The driven end of a small lift box needs a wall that holds a lead screw's thrust bearings and carries the motor's mount outside. Its base plate has M3 screws at 42 mm to each side of the middle and 3 mm dowels, 4 mm high, at 21 mm, all 4.75 mm behind the inner face. Side plates 106.2 mm apart, which rise 37.15 mm above the base plate, take M3 at 8.65 and 32.65 mm up, also 4.75 mm behind the inner face. The screw's axis is 15.3 mm up. About it lie two flanged bearings (15 x 5 mm, flange 17 x 1.2 mm), flanges outward, with a 0.4 mm shim between their inner rings; mount screws M3 at 28 mm to each side, 6.5 mm above and below; two mount dowels at 28 mm; and inside, two M3 stop screws at 34 mm. Two nut screws with 4.5 mm heads, 12.7 mm from the axis on a 45 degree line that rises to the right as seen from outside, are tightened from there; at the stops their heads reach 0.5 mm into the wall. Thrust is 75 N, or 230 N at stall, in vacuum, so every screw is drilled through and the foot's dowels have an air flat. Sixty a year.

The bearings set the metal between their flanges: 2 x (5 - 1.2) + 0.4 = 8 mm. The foot's screws, 4.75 mm behind the inner face, want a wall 9.5 mm thick. A recess 1.5 mm deep and 17.5 mm wide on the inner side gives both, and the inner flange lies 0.3 mm below the face. Thrust either way presses a flange against solid metal.

The wall is milled from aluminium plate. The 14.99 mm bearing seat and the mount's dowel holes are cut in one clamping, so motor and screw share a line. Those dowels are pressed in, in 2.98 mm holes; the ones in the foot slip.

Two 5.5 mm holes let a key reach the nut's screws from outside, before the mount covers them. They pass 1.2 mm outside the bearing's recess, and clear the screws' heads by 0.5 mm all round. The mount's M3 threads go right through and hold no air. The stops have threads 5 mm deep, level with the screw.

The model, in build123d:

```python
"""Motor wall. z = 0 lies 6.35 under its foot, at the base plate's underside; +x points outside."""

import math
from build123d import *

PITCH = {2: 0.4, 2.5: 0.45, 3: 0.5, 4: 0.7, 5: 0.8}
RELIEF = 0.5  # beside a face that must not be touched
LEAD_IN = 0.4
DOWEL_D = 3
DOWEL_TIGHT, DOWEL_SLIP, DOWEL_DEEP = 2.98, 3.03, 4.5
PLATE_T = 6.35
THREAD = dict(  # depths of the blind threads
    bumper=5, mount=7, x_motor=8, spare=8, stack=10.5, x_flag=6.5, x_nut=6, bracket=7.5, plate=7.2, cover=3.5, plate_side=4,
    bridge=7, y_flag=4.2, nut=7, z_nut=8, wall=6, ramp=4.3, table=6.3,
)
SMALL = dict(
    bore=6, outer=15, width=5, flange=17, flange_t=1.2, ring=8.9, spacer=8.6, fine=0.75, nut_af=10, nut_t=3,
    screw=9.525, root=7.7, pitch=1.5875, end=5, collar=7.7, collar_l=2,
    barrel=15.9, barrel_l=22, hub=18, ear_t=4, ears=21.7, ear_span=27.7, ear_w=8, ear_screw=2.5, bush=4,
    coupling=19, coupling_l=25, coupling_at=11, clamp=2.5, clamp_at=5.8, clamp_seat=2.5,
    side=42.3, length=34, holes=31, pilot=22, boss=2, shaft=20, front=8, rear=9, corner=4.5, mount_l=44.45,
)
FINE = dict(SMALL, screw=6.35, root=4.5, collar=8.6, collar_l=1.2, barrel=12, barrel_l=16, hub=16, ear_t=3, ears=25.4, ear_span=32)  # the lift's
RING_TIGHT = 0.01
YP_T = 8
LIFT_IN = 106.2
LIFT_H = 43.5
WALL_T = 9.5
Z_AXIS_Z = 21.65
BEARING_SINK = WALL_T - YP_T
LUG_SCREWS, LUG_DOWELS = [(y, z) for y in (-28, 28) for z in (-6.5, 6.5)], [(-28, 0), (28, 0)]
WALL_SCREW_Y, WALL_DOWEL_Y, SIDE_SCREW_Z = 42, 21, (15, 39)
Z_BUMPERS = [(-34, Z_AXIS_Z), (34, Z_AXIS_Z)]  # the two stops, level with the screw, so that a stall twists nothing
Z_NUT_TURN = 45
NUT_ACCESS_D = 5.5
DOWN = (Align.CENTER, Align.CENTER, Align.MAX)


def cut(d, deep):
    """A flat-bottomed hole at each current location, into the face."""
    Cylinder(d / 2, deep, align=DOWN, mode=Mode.SUBTRACT)


def drilled(d, deep):
    cut(d, deep)
    with Locations((0, 0, -deep)):
        Cone(0, d / 2, 0.3 * d, align=DOWN, mode=Mode.SUBTRACT)


def tapped(size, deep):
    """A blind thread; its drill goes two pitches further."""
    cut(size, deep)
    drilled(size - PITCH[size], deep + 2 * PITCH[size])


def seat(d, deep):
    """A reamed or bored hole with its lead-in."""
    cut(d, deep)
    Cone(d / 2, d / 2 + LEAD_IN, LEAD_IN, align=DOWN, mode=Mode.SUBTRACT)


def dowel_hole(d):
    seat(d, DOWEL_DEEP)
    drilled(DOWEL_D - 0.2, DOWEL_DEEP + 1)


def slab(x, y, z, mode=Mode.ADD):
    """A box between three pairs of coordinates."""
    with Locations((sum(x) / 2, sum(y) / 2, sum(z) / 2)):
        Box(abs(x[1] - x[0]), abs(y[1] - y[0]), abs(z[1] - z[0]), mode=mode)


def both(size):
    return (-size / 2, size / 2)


def facing(way, points):
    """Places on a face, with z along its outward normal."""
    return [Location(Plane(origin=p, z_dir=way)) for p in points]


def under(z, points):
    return facing((0, 0, -1), [(x, y, z) for x, y in points])


def end(way, x, points, z0=0):
    return facing((way, 0, 0), [(x, y, z0 + z) for y, z in points])


def flank(way, y, points):
    return facing((0, way, 0), [(x, y, z) for x, z in points])


def flanks(width, points):
    return flank(-1, -width / 2, points) + flank(1, width / 2, points)


def pair(y):
    return [(0, -y), (0, y)]


def ears(line, turn=0):
    return [(u * math.cos(math.radians(turn)), u * math.sin(math.radians(turn))) for u in both(line["ears"])]


Z_EARS = ears(FINE, Z_NUT_TURN)


def lift_wall(inward):
    with BuildPart() as wall:
        slab(both(WALL_T), both(LIFT_IN), (PLATE_T, LIFT_H))
        with Locations(*under(PLATE_T, pair(WALL_SCREW_Y)), *flanks(LIFT_IN, [(0, z) for z in SIDE_SCREW_Z])):
            tapped(3, THREAD["wall"])
        with Locations(*under(PLATE_T, pair(WALL_DOWEL_Y))):
            dowel_hole(DOWEL_SLIP)
        with Locations(*end(inward, inward * WALL_T / 2, Z_BUMPERS)):
            tapped(3, THREAD["bumper"])
    return wall.part


with BuildPart() as wall:
    add(lift_wall(-1))
    with Locations(*end(-1, -WALL_T / 2, [(0, Z_AXIS_Z)])):
        cut(SMALL["flange"] + RELIEF, BEARING_SINK)
    with Locations(*end(1, WALL_T / 2, [(0, Z_AXIS_Z)]), *end(-1, BEARING_SINK - WALL_T / 2, [(0, Z_AXIS_Z)])):
        seat(SMALL["outer"] - RING_TIGHT, YP_T)
    with Locations(*end(1, WALL_T / 2, Z_EARS, Z_AXIS_Z)):  # the nut's screws are tightened through these from outside
        cut(NUT_ACCESS_D, WALL_T)
    with Locations(*end(1, WALL_T / 2, LUG_SCREWS, Z_AXIS_Z)):
        cut(3, WALL_T)
    with Locations(*end(1, WALL_T / 2, LUG_DOWELS, Z_AXIS_Z)):
        seat(DOWEL_TIGHT, WALL_T)

result = wall.part
```
